- Fills the seam between two links of a robot arm that turn against each other, so that dirt stays out and the painted and anodised faces never rub.
- Seam: 1.0 wide between two flat faces. One is 160 across, the other 149, with a rubber band round it that reaches to about 152.
- Inside it runs a spigot of 136, which turns with one of the links.
- Motion: up to 120°/s, back and forth, no more than a full turn each way. No grease.
- Load: none but its own weight and light contact.
- It is visible at the edge, and must not stand out beyond 160.
- 600 a year.

Dry sliding at a low speed, 2.1 rad/s x 0.076 m = 0.16 m/s at the edge, with almost no pressure, suits PTFE. It needs no lubricant and does not mark anodising. A flat ring is simply cut from skived sheet, without a mould.

The ring is 0.8 thick in a seam of 1.0. The 0.2 of play matters: a ring that filled the gap would be clamped between the links and drag on the joint. The bore of 136.4 rides on the spigot with 0.2 all round, which keeps it central without any fixing. The outside is 152, so it covers the narrower face and ends about level with the band round it.

The part in FreeCAD (millimetres):

```python
"""Large wear ring."""

import FreeCAD as App
import Part
from FreeCAD import Vector

WEAR_RING = 0.8
outer, spigot = 152, 136

ring = Part.makeCylinder(outer / 2, WEAR_RING, Vector(0, 0, 0))
ring = ring.cut(Part.makeCylinder(spigot / 2 + 0.2, WEAR_RING + 2, Vector(0, 0, -1)))

result = ring
Part.show(result)
```
